- The lower cover of a robotic mower, round its sides, wheels and tail. It takes knocks, and the 11 kg mower is carried by it with one hand at the tail. 30,000 a year.
- Datum: x rearward, y from the centreline, z from the ground.
- Hood above: screw bosses 8 mm across, for 3.9 mm screws, at (x, ±y, z) −150, 216, 177; −70, 215, 185.5; 0, 212, 193; 120, 206, 239; 232, 153, 236; 289, 72, 200.
- Bumper in front: bosses at −262, ±129, 113.
- Wheels: 109 mm radius, axle x 152, z 108, outer faces y ±212. The cover floats 6 mm every way.
- Casters: they swivel about x −185, y ±159, and sweep 72 mm round it, up to z 98.
- Chassis: tail ends at x 275, over its screw ears, and must never be hit first.
- Whole width at most 550 mm.
- Sun, rain, stones and kerbs.

Knocks rule here, so I take black PP impact copolymer, stabilised against sunlight, which gives and does not crack, with a 3.8 mm wall. It is one moulding, parted along its hem.

The sides stand 248 mm from the centreline at the hem, which clears the wheels and the casters even when the cover has moved 6 mm; the casters, which are closer, then have 7 mm left. The hem lies at z 49 along the flanks and rises from x 110 toward the tail.

At the tail an apron reaches down to z 50 and out to y ±180. It lies at least 30 mm behind the chassis and so meets an obstacle first, even a narrow one. Were it open under the handle, 110 to 126 mm wide and up to z 150, or did it end at y ±132 where the chassis reaches y ±166, a low stump or stake there would hit the chassis first. So it runs on across the middle from z 50 to z 100, which leaves a hand hole 50 mm high and takes a slide in the mould, and its outer edges stay at least 8 mm outside the chassis when the cover has moved 6 mm. Its hem lies 2 mm lower than the battery hatch under the chassis, at z 52; a hem at z 60 would let a stump 55 mm high pass and strike the hatch.

The handle is a channel, 110 mm wide, with its lower edge at z 150. A cross wall and five ribs stiffen it, and the two tail screws sit in its roof, close to the 108 N of carrying load.

Large mouldings shrink unevenly, so the screw holes are 5.5 mm and the pockets for the bosses 9.6 mm. A flange 3 mm thick stiffens the nose under the bumper.

CAD program (CadQuery, mm):

```python
"""Skirt."""

import math
import cadquery as cq

SKIRT_WALL = 3.8
SEAM = 0.6
SIDE_Y, SIDE_DRAFT, HEM_Z = 248, 1.5, 49
SKIRT_RINGS = [
    [(x, y, 36) for x, y in [(-315, 0), (-310, 55), (-297, 118), (-278, 180), (-262, 218), (-240, 240), (-205, 249), (-150, 252), (-60, 253), (30, 253), (110, 238), (170, 150), (190, 0)]],
    [(-312, 0, 101), (-307, 54, 101), (-294, 116, 102), (-276, 179, 104), (-260, 216, 106), (-238, 238, 104), (-204, 246, 96), (-150, 249, 92), (-60, 250, 93), (30, 250, 99), (110, 234, 100), (168, 148, 100), (188, 0, 100)],
    [(-309, 0, 107), (-304, 53, 107), (-291, 115, 108), (-274, 176, 112), (-258, 215, 114), (-236, 237, 113), (-202, 244, 105), (-150, 242, 102), (-60, 240, 105), (30, 238, 111), (106, 219, 112), (164, 143, 112), (184, 0, 112)],
    [(-297, 0, 160), (-294, 50, 160), (-282, 112, 161), (-264, 172, 164), (-248, 207, 166), (-225, 230, 167), (-192, 238, 169), (-150, 237, 172), (-60, 237, 179), (31, 234, 188), (104, 212, 190), (160, 139, 190), (180, 0, 190)],
    [(-293, 0, 170), (-290, 49, 170), (-278, 110, 171), (-260, 170, 174), (-244, 204, 176), (-222, 226, 177), (-190, 234, 179), (-150, 232, 183), (-60, 231, 191), (31, 228, 201), (102, 206, 203), (157, 136, 203), (177, 0, 203)],
    [(x, y, 220) for x, y in [(-277, 0), (-274, 46), (-263, 104), (-246, 161), (-231, 193), (-210, 214), (-182, 220), (-145, 218), (-60, 219), (31, 219), (100, 200), (154, 133), (174, 0)]],
]
SEAM_LINE = [(-340, 163), (-290, 167), (-249, 171), (-198, 175), (-131, 181), (-65, 188), (35, 198), (130, 202), (230, 202), (340, 202)]
ARCH_ROWS = [(0, 52, 312, 262, 2.4, 3.2), (55, 50, 311, 262, 2.4, 3.2), (108, 41, 308, 262, 2.4, 3.2), (150, 27, 303, 262, 2.5, 2.8), (186, 15, 296, 261, 2.6, 2.45), (209, 12, 288, 257, 2.75, 2.25), (224, 15, 278, 249, 2.8, 2.3), (238, 22, 262, 230, 2.6, 2.35), (254, 33, 240, 194, 2.2, 2.6)]
ARCH_WAIST = 112
BEVEL_AT, BEVEL_R, BEVEL_SLOPE = (115, 45), 165, 2.2         # the cone that bevels each wheel cover
ARCH_SEAM = [(-16, 244), (24, 236), (63, 229), (105, 221), (146, 211), (198, 188), (240, 161), (278, 134), (330, 100)]
NOSE_HEM = [(-300, 54), (-245, 58), (-120, HEM_Z)]
HEM_CURVE = [(110, HEM_Z), (150, 62), (187, 90), (215, 133), (238, 160)]
TAIL_HEM = (267, 176)
APRON_Y, APRON_Z, SILL_Z = (180, 193), 50, 100              # the tail's apron meets an obstacle before the chassis does; half widths, hem, and the sill of the hand hole in it
GRIP_X, GRIP_Y, GRIP_Z, GRIP_RIBS = 286, 55, 150, (0, 30, 60)       # the carry handle is in the cover, so that a lift by it is sensed
NOSE_FLANGE = (16, 3)                                       # inside the skirt's top edge: wide and thick
BUMPER_LINE = [(-330, 111.4), (-304, 111), (-283, 112.5), (-252, 118), (-230, 128), (-213, 146), (-201, 166), (-195, 186)]
SKIRT_LUGS = [(-150, 216, 177, 90), (-70, 215, 185.5, 90), (0, 212, 193, 90)]
NOSE_LUGS, TAIL_LUGS = [(-262, 129, 113, 165)], [(289, 72, 200, 0)]
ARCH_LUGS = [(120, 206, 239, 80), (232, 153, 236, 55)]
LUG_WALL, LUG_PLAY = 2.7, 1.6
BIG = (3.9, 3.1, 4.5, 8)
SHUT_OFF = 5                                # the lean of an edge along which a mould's halves shut on each other
SIDES = (-1, 1)


def tan(degrees):
    return math.tan(math.radians(degrees))


def polar(r, degrees, at=(0, 0)):
    return at[0] + r * math.cos(math.radians(degrees)), at[1] + r * math.sin(math.radians(degrees))


def pairs(points):
    """Each point and its twin on the other side of the mower."""
    return [(p[0], s * p[1], *p[2:]) for p in points for s in (SIDES if p[1] else (1,))]


def whole(half):
    """A closed outline from its half on +y."""
    return [*half, *((p[0], -p[1], *p[2:]) for p in half[::-1] if p[1])]


def loop(ring, guide):
    """The closed curve of a ring. Rings with the same guide run in step."""
    points, marks = [[cq.Vector(p) for p in (*whole(half[::-1]), half[-1])] for half in (ring, guide)]
    run = [0.0]
    for a, b in zip(marks, marks[1:]):
        run.append(run[-1] + (b - a).Length)
    knots = [s / run[-1] for s in run]
    way = cq.Vector(0, points[1].y / knots[1], 0)
    return cq.Edge.makeSpline(points, [way, way], parameters=knots, scale=False)


def skin(rings, ruled=False):
    """The body through closed rings, each given by its half."""
    return cq.Solid.makeLoft([cq.Wire.assembleEdges([loop(ring, rings[len(rings) // 2])]) for ring in rings], ruled)


def inset(rings, wall, past=(-2, 2)):
    """The rings of the face one wall further in. The two end rings stay level, and move up by past."""
    grid = [[cq.Vector(p) for p in ring] for ring in rings]
    out = []
    for i, ring in enumerate(grid):
        row, line = [], [cq.Vector(ring[1].x, -ring[1].y, ring[1].z), *ring, cq.Vector(ring[-2].x, -ring[-2].y, ring[-2].z)]
        for j, p in enumerate(ring):
            back, ahead = p - line[j], line[j + 2] - p
            along = back.normalized() * ahead.Length + ahead.normalized() * back.Length
            a, b = [along.cross(grid[k + 1][j] - grid[k][j]).normalized() for k in (max(i - 1, 0), min(i, len(grid) - 2))]
            move = (a + b) * (wall / (1 + a.dot(b)))
            if i in (0, len(grid) - 1):
                across = grid[max(i, 1)][j] - grid[max(i, 1) - 1][j]
                move = move + across * ((past[i > 0] - move.z) / across.z)
            row.append(((p + move).x, (p + move).y if p.y else 0, (p + move).z))
        out.append(row)
    return out


def one(shape):
    """The largest solid of a result."""
    return max(shape.Solids(), key=lambda s: s.Volume())


def union(first, *others):
    return one(first.fuse(*others))


def less(first, *others):
    return one(first.cut(*others))


def common(first, *others):
    for other in others:
        first = one(first.intersect(other))
    return first


def grown(points, by):
    """A polygon with every side moved outward."""
    corners = [cq.Vector(p) for p in points]
    sides = list(zip(corners, corners[1:] + corners[:1]))
    turn = math.copysign(1, sum(a.cross(b).z for a, b in sides))
    outward = [(b - a).normalized().cross(cq.Vector(0, 0, turn)) for a, b in sides]
    moved = [p + (a + b) * (by / (1 + a.dot(b))) for p, a, b in zip(corners, outward[-1:] + outward[:-1], outward)]
    return [(p.x, p.y) for p in moved]


def oblong(x0, x1, half):
    return [(x0, -half), (x1, -half), (x1, half), (x0, half)]


def tapered(points, z0, z1, degrees):
    """A flat-sided prism on an outline at z0, narrowing toward z1."""
    low, high = [[cq.Vector(*p, z) for p in corners] for corners, z in ((grown(points, 0), z0), (grown(points, -abs(z1 - z0) * tan(degrees)), z1))]
    sides = zip(low, low[1:] + low[:1], high[1:] + high[:1], high)
    faces = [cq.Face.makeFromWires(cq.Wire.makePolygon(list(corners), close=True)) for corners in (low, high, *sides)]
    return cq.Solid.makeSolid(cq.Shell.makeShell(faces)).fix()


def rib(a, b, thick, z_tip, z_root, draft=0.6):
    """A straight wall from a to b, thick at its tip."""
    a, b = cq.Vector(a[:2]), cq.Vector(b[:2])
    side = cq.Vector(0, 0, thick / 2).cross((b - a).normalized())
    return tapered([a - side, b - side, b + side, a + side], z_tip, z_root, -draft)


def arch_section(y, front, rear, top, fullness, foot):
    middle, half, points = (front + rear) / 2, (rear - front) / 2, []
    for k in range(1, 12):
        c, s = polar(1, 15 * k)
        n = fullness[c > 0]
        r = (abs(c) ** n + s ** n) ** (-1 / n)
        points.append((middle + half * r * c, y, ARCH_WAIST + (top - ARCH_WAIST) * r * s))
    legs = [[(x + way * (ARCH_WAIST - z) * tan(3), y, z) for z in (ARCH_WAIST - 2, (ARCH_WAIST + foot) / 2, foot)] for x, way in ((rear + 1.5, 1), (front - 1.5, -1))]
    points = [cq.Vector(p) for p in legs[0][::-1] + points + legs[1]]
    return cq.Wire.assembleEdges([cq.Edge.makeSpline(points, parameters=list(range(len(points)))), cq.Edge.makeLine(points[-1], points[0])])


def arch(wall=0):
    """The hump over the wheels."""
    rows, sections = [(-r[0], *r[1:]) for r in ARCH_ROWS[:0:-1]] + ARCH_ROWS, []
    for k, (y, *sizes) in enumerate(rows):
        a, b = rows[max(k - 1, 0)], rows[min(k + 1, len(rows) - 1)]
        steps = [wall * math.hypot(1, (b[i] - a[i]) / (b[0] - a[0])) * way for i, way in ((1, 1), (2, -1), (3, -1))]
        sections.append(arch_section(y, *(v + step for v, step in zip(sizes, steps)), sizes[3:], 30 - wall))
    return cq.Solid.makeLoft(sections)


def bevels(wall=0):
    """The rings that bevel the two wheel covers."""
    r, y = BEVEL_R - wall * math.hypot(1, BEVEL_SLOPE), SIDE_Y - 4
    bevel = (
        cq.Workplane("XZ")
        .polyline([(r - 14 * BEVEL_SLOPE, y + 14), (r + 40 * BEVEL_SLOPE, y - 40), (r + 40 * BEVEL_SLOPE, y + 14)])
        .close()
        .revolve(360, (0, 0), (0, 1))
        .val()
    )
    return [bevel.moved(cq.Location(cq.Plane((BEVEL_AT[0], 0, BEVEL_AT[1]), (0, 0, -1), (0, s, 0)))) for s in SIDES]


def flanks(wall=0):
    """The room between the two flat sides."""
    low, high = SIDE_Y - wall + HEM_Z * tan(SIDE_DRAFT), SIDE_Y - wall - (320 - HEM_Z) * tan(SIDE_DRAFT)
    return (
        cq.Workplane("YZ", origin=(-400, 0, 0))
        .polyline([(-low, 0), (low, 0), (high, 320), (-high, 320)])
        .close()
        .extrude(800)
        .val()
    )


def skirt_body(wall=0):
    rings = inset(SKIRT_RINGS, wall) if wall else SKIRT_RINGS
    return common(union(skin(rings, ruled=True), less(arch(wall), *bevels(wall))), flanks(wall))


def above_seam(gap):
    return (
        cq.Workplane("XZ", origin=(0, -300, 0))
        .spline([(x, z - gap) for x, z in SEAM_LINE])
        .lineTo(340, 330)
        .lineTo(-340, 330)
        .close()
        .extrude(-600)
        .val()
    )


def hood_zone(gap=0):
    """What lies above the seam and between the wheel covers."""
    def plan(z):
        side = [(x, y + gap + (z - 245) * tan(3)) for x, y in ARCH_SEAM]
        other = [(x, -y) for x, y in side[::-1]]
        return (
            cq.Workplane("XY", origin=(0, 0, z))
            .moveTo(-335, 290)
            .lineTo(side[0][0], 290)
            .lineTo(*side[0])
            .spline(side[1:], includeCurrent=True)
            .lineTo(*other[0])
            .spline(other[1:], includeCurrent=True)
            .lineTo(side[0][0], -290)
            .lineTo(-335, -290)
            .close()
            .val()
        )
    return common(above_seam(gap), cq.Solid.makeLoft([plan(100), plan(325)], True))


def above_hem():
    sides = (
        cq.Workplane("XZ", origin=(0, -380, 0))
        .spline(HEM_CURVE)
        .lineTo(*TAIL_HEM)
        .lineTo(420, TAIL_HEM[1])
        .lineTo(420, 400)
        .lineTo(-420, 400)
        .lineTo(-420, NOSE_HEM[0][1])
        .lineTo(*NOSE_HEM[0])
        .lineTo(*NOSE_HEM[1])
        .lineTo(*NOSE_HEM[2])
        .close()
        .extrude(-760)
        .val()
    )
    halves = [(APRON_Y[1], TAIL_HEM[1] + 16), (APRON_Y[0], APRON_Z)], [(GRIP_Y, GRIP_Z), (GRIP_Y, SILL_Z)]
    apron, hand_hole = [
        cq.Workplane("YZ", origin=(GRIP_X - 6, 0, 0))
        .polyline(half + [(-y, z) for y, z in half[::-1]])
        .close()
        .extrude(120)
        .edges("|X")
        .fillet(10)
        .val()
        for half in halves
    ]
    return union(sides, less(apron, hand_hole))


def bumper_zone(gap=0):
    line = [(x + gap * (k > 3), z - gap) for k, (x, z) in enumerate(BUMPER_LINE)]
    return (
        cq.Workplane("XZ", origin=(0, -300, 0))
        .spline(line)
        .lineTo(line[-1][0] + 10, 290)
        .lineTo(-420, 290)
        .lineTo(-420, line[0][1])
        .close()
        .extrude(-600)
        .val()
    )


def spread(ring, by):
    """A ring moved outward in plan."""
    line = [cq.Vector(p[0], p[1], 0) for p in [(ring[1][0], -ring[1][1]), *ring, (ring[-2][0], -ring[-2][1]) if not ring[-1][1] else (2 * ring[-1][0] - ring[-2][0], 2 * ring[-1][1] - ring[-2][1])]]
    ways = [((b - a).normalized() * (c - b).Length + (c - b).normalized() * (b - a).Length).normalized() for a, b, c in zip(line, line[1:], line[2:])]
    steps = by if isinstance(by, list) else [by] * len(ring)
    return [(p[0] - way.y * step, p[1] + way.x * step if p[1] else 0, *p[2:]) for p, way, step in zip(ring, ways, steps)]


def leaned(ring, z, degrees, by=0):
    """The level ring at z of a wall that runs through ring, by further out, and leans out by degrees as it rises."""
    return [(x, y, z) for x, y, _ in spread(ring, [by + (z - p[2]) * tan(degrees) for p in ring])]


def lugs(rows):
    return [(x, s * y, z, s * way) for x, y, z, way in rows for s in SIDES]


def lug_place(x, y, way):
    return cq.Location(cq.Vector(x, y, 0), cq.Vector(0, 0, 1), way)


def lug_column(x, y, z, way, reach):
    """A lug's outline from its underside upward; the cavity's steel fills it above the lug, and shuts on the core along its sides."""
    points = [(reach + 1, -8.5), (reach + 1, 8.5), (-3, 7), (-6.5, 3.5), (-6.5, -3.5), (-3, -7)]
    column = common(tapered(points, z - LUG_WALL, 280, -SHUT_OFF), tapered(oblong(-40, reach, 40), z - LUG_WALL - 1, 290, -2))
    return column.moved(lug_place(x, y, way))


def lug_seat(x, y, z, way):
    """The pocket for the hood's boss, and the screw's hole; both leave room for the shrinkage of two large mouldings."""
    bore, pocket = (BIG[0] + LUG_PLAY) / 2, (BIG[3] + LUG_PLAY) / 2
    return (
        cq.Workplane("XZ", origin=(x, y, z))
        .polyline([(0, -4), (bore, -4), (bore, 0), (pocket, 0), (pocket, 6), (0, 6)])
        .close()
        .revolve(360, (0, 0), (0, 1))
        .val()
    )


def lug_plate(x, y, z, way):
    plate = cq.Workplane("XY", origin=(-12, -14, z - 6)).box(28, 28, 7.2, centered=False).val()
    return less(plate.moved(lug_place(x, y, way)), lug_seat(x, y, z, way))


def skirt_solids():
    """The skirt's outside, and the room in it."""
    plates = [lug_plate(*p) for p in lugs(ARCH_LUGS)]
    outside = less(common(skirt_body(), above_hem()), hood_zone(SEAM), bumper_zone(SEAM))
    for p in lugs(NOSE_LUGS + SKIRT_LUGS + TAIL_LUGS):
        outside = less(outside, lug_seat(*p))
    columns = [lug_column(*p, reach) for rows, reach in ((NOSE_LUGS, 16), (SKIRT_LUGS, 30), (ARCH_LUGS, 15)) for p in lugs(rows)]
    nose = common(bumper_zone(SEAM + NOSE_FLANGE[1]), tapered(oblong(-340, -246, 270), 100, 280, -SHUT_OFF))
    flange = less(nose, skin([leaned(SKIRT_RINGS[2], z, -SHUT_OFF, -NOSE_FLANGE[0]) for z in (90, 290)], True))
    # the handle: a ribbed channel that is open below, under a roof with the tail's two screws
    _, y, z, _ = TAIL_LUGS[0]
    grip = [tapered(oblong(GRIP_X - 5, 320, y + 8), z - LUG_WALL, 300, -SHUT_OFF), rib((GRIP_X, -GRIP_RIBS[-1] - 1.5), (GRIP_X, GRIP_RIBS[-1] + 1.5), 2.6, GRIP_Z + 1, z),
            *(rib(p, (318, p[1]), 1.6, GRIP_Z + 2, z) for p in pairs([(GRIP_X, y) for y in GRIP_RIBS]))]
    return union(outside, *plates), less(less(skirt_body(SKIRT_WALL), flange), *columns, *grip)


outside, room = skirt_solids()
result = cq.Workplane(obj=outside).cut(cq.Workplane(obj=room), clean=False)
```
